- Upright that carries one side of a folding chair's cloth back; 10,000 a year, the same part left and right.
- It stands in a cloth sleeve 31 mm front to back and 17 mm wide inside, of which 5 mm in width must stay free. The cloth is 370 mm high.
- A push-in cap at each end adds 2 mm.
- It pivots on a hub 180.5 mm above the cloth's lower edge. The hub's key is 26.9 × 12.9 mm, enters from the side, and is set 7.5° to the upright. A screw pulls the two together.
- Worst load: 150 N rearward at the top, 189.5 mm above the pivot.
- Hidden by the cloth, but outdoors.

With 5 mm kept free, the sleeve leaves 12 mm of width and 31 mm of depth. The post is a hollow 6061-T6 extrusion, 30 × 12 mm with 1.8 mm wide walls, standing with its 30 mm side in line with the sitter's push. It is sawn to 366 mm, so that two 2 mm caps bring it to the cloth's height.

A 27 × 13 mm slot is milled through both wide walls, 178.5 mm from the lower end. Passing through both lets the key resist twisting across the full thickness. The slot is turned 7.5° to suit the key, and R2.5 corners suit a milling cutter.

The slot takes metal only from the middle of the section, where bending stress is low. There 150 N × 189.5 mm = 28 N·m acts on about 930 mm³, giving 30 MPa.

The model, in CadQuery:

```python
"""Post, lying along x: its lower end is at x = 0, 2 mm above the cloth's lower edge."""

import cadquery as cq

WALL = 4.5  # of the chair's side, round the hub's pocket
ARM_Z = 683
BOX = 32  # the pocket in the chair's side, in which the hub turns
BAR_W, BAR_T, BAR_R = 30, 12, 1.5
SKIN = 1.8  # the wide walls, and the narrow ones behind their flutes
FLUTE_W, FLUTE_D = 5, 1.5
BACK_H = 370
BACK_Z = 482
CAP = 2
TILT = 15  # from upright to reclined
KEY = (27, 13)
KEY_R = 2.5
CORE_W, CORE_T = BAR_W - 2 * (SKIN + FLUTE_D), BAR_T - 2 * SKIN
PIVOT_Z = ARM_Z - WALL - BOX / 2
POST_L, KEY_AT = BACK_H - 2 * CAP, PIVOT_Z - BACK_Z - CAP


def bar(length):
    """The post's hollow extrusion, with a flute in each narrow face."""
    flutes = (
        cq.Workplane("YZ")
        .pushPoints([(-BAR_W / 2, 0), (BAR_W / 2, 0)])
        .rect(2 * FLUTE_D, FLUTE_W)
        .extrude(length)
        .edges("|X")
        .fillet(1)
    )
    core = cq.Workplane("YZ").rect(CORE_W, CORE_T).extrude(length).edges("|X").fillet(1)
    return (
        cq.Workplane("YZ")
        .rect(BAR_W, BAR_T)
        .extrude(length)
        .edges("|X")
        .fillet(BAR_R)
        .cut(flutes)
        .edges("|X")
        .filter(lambda e: abs(e.Center().y) > BAR_W / 2 - 0.1 and abs(e.Center().z) < FLUTE_W / 2 + 0.1)
        .fillet(0.4)
        .cut(core)
    )


# the slot lies aslant by half the tilt, so that one hub serves both sides
slot = (
    cq.Workplane("XY")
    .box(*KEY, 2 * BAR_T)
    .edges("|Z")
    .fillet(KEY_R)
    .rotate((0, 0, 0), (0, 0, 1), -TILT / 2)
    .translate((KEY_AT, 0, 0))
)

result = bar(POST_L).cut(slot)
```
